Design the link between the cutting motor of a robotic mower and its blade disc. Heights are from the disc's upper face.

- Motor shaft: Ø7.98 mm, coming from above and ending 2.5 mm below the disc's face. A flat 3.5 mm from the axis spans heights 1 to 8.5 mm.
- Disc: plastic, 3 mm thick, with a 14.2 mm centre recess, 2.9 mm deep, and three 4.4 mm holes on Ø26. It is changed from below.
- A fixed sealing collar, Ø20 to 24, hangs down to 10 mm height.
- 2,300 rpm, peak torque 0.45 N·m, with hard braking.
- The disc must run true, and must not fall off if a fastening works loose.
- Wet clippings. Yearly need: 30,000.

Running true at 2,300 rpm means that the bore, the pilot and the face that the disc lies against must agree, which is what turning gives. Aluminium 6061 cuts fast and doesn't rust in wet grass.

The hub is Ø36 and 9 mm high, so it passes 1 mm below the fixed collar. An 8 mm bore fits the shaft. A Ø14 pilot, 2.5 mm long, centres the disc, so the screws only clamp. Three M4 threads on Ø26 go right through; at peak torque each screw would carry 0.45 / (3 × 0.013) = 12 N.

An M5 set screw, 4.5 mm above the disc, presses on the shaft's flat. It comes in midway between two disc screws, where there is most metal. The flat ends 1 mm above the disc's face, so a set screw that is only just slack meets the end of the flat before the hub can slide off. But that step is only 3.99 - 3.5 = 0.49 mm high. At a pitch of 0.8 mm, a lone set screw that backs out by 0.6 of a turn clears it, and hub and disc fall off. One set screw would therefore miss the brief. So before the disc goes on, the hub's side thread gets two M5 × 6 set screws, the first tightened on the shaft's flat and the second hard against the first; their 12 mm fit in the 14.5 mm between the flat and the hub's rim. The first can't back out while the second stands behind it, and if the second works loose, the first still holds the hub.

The model, in build123d:

```python
"""Hub. Its origin is on the face that the disc lies against."""

import math
from build123d import *

DRAFT = 1


def polar(radius, angle, centre=(0, 0)):
    return (centre[0] + radius * math.cos(math.radians(angle)), centre[1] + radius * math.sin(math.radians(angle)))


def around(radius, count, first=0, centre=(0, 0)):
    return [polar(radius, first + 360 * k / count, centre) for k in range(count)]


DISC_SCREWS = around(13, 3)
HUB_D, HUB_H, HUB_PILOT, SET_SCREW_Z = 36, 9, 14, 4.5


def outline(*corners):
    """A polygon through (x, y) or (x, y, corner radius)."""
    with BuildSketch() as sketch:
        Polygon(*[c[:2] for c in corners], align=None)
        for corner in corners:
            if len(corner) > 2 and corner[2]:
                fillet(sketch.vertices().sort_by_distance((*corner[:2], 0))[0], corner[2])
    face = sketch.face()
    return face if face.normal_at().Z > 0 else -face


def discs(points, d):
    return Sketch([Face(Wire.make_circle(d / 2, Plane((x, y, 0)))) for x, y, *_ in points])


def prism(sketch, start, end, draft=DRAFT, on=Plane.XY):
    """The sketch drawn from start to end along the plane's normal, narrowing by the draft."""
    solids, way = [], on.z_dir * math.copysign(1, end - start)
    for face in sketch.faces():
        solid = Solid.extrude(on.offset(start) * face, way * abs(end - start))
        if draft:
            sides = [f for f in solid.faces() if abs(f.normal_at().dot(way)) < 0.5]
            solid = solid.draft(sides, Plane(on.offset(start).origin, z_dir=way), draft)
        solids.append(solid)
    return solids


def pocket(sketch, start, end, draft=DRAFT, on=Plane.XY):
    add(prism(sketch, start, end, draft, on), mode=Mode.SUBTRACT)


def bore(points, d, start, end, on=Plane.XY):
    pocket(discs(points, d), start, end, 0, on)


def turned(*profile, at=(0, 0)):
    """A profile of (radius, z) revolved about an upright axis."""
    return Solid.revolve(Plane.XZ * outline(*profile), 360, Axis.Z).translate((*at, 0))


HUB_PROFILE = [(4, -2.5), (HUB_PILOT / 2 - 0.4, -2.5), (HUB_PILOT / 2, -2.1), (HUB_PILOT / 2, 0), (HUB_D / 2, 0), (HUB_D / 2, HUB_H - 0.5), (HUB_D / 2 - 0.5, HUB_H), (4, HUB_H)]

with BuildPart() as hub:
    add(turned(*HUB_PROFILE))
    bore(DISC_SCREWS, 4, 0, HUB_H)
    bore([(0, SET_SCREW_Z)], 5, 0, -HUB_D, Plane.YZ)  # for two M5 x 6 set screws, the outer one locking the inner

result = hub.part
```
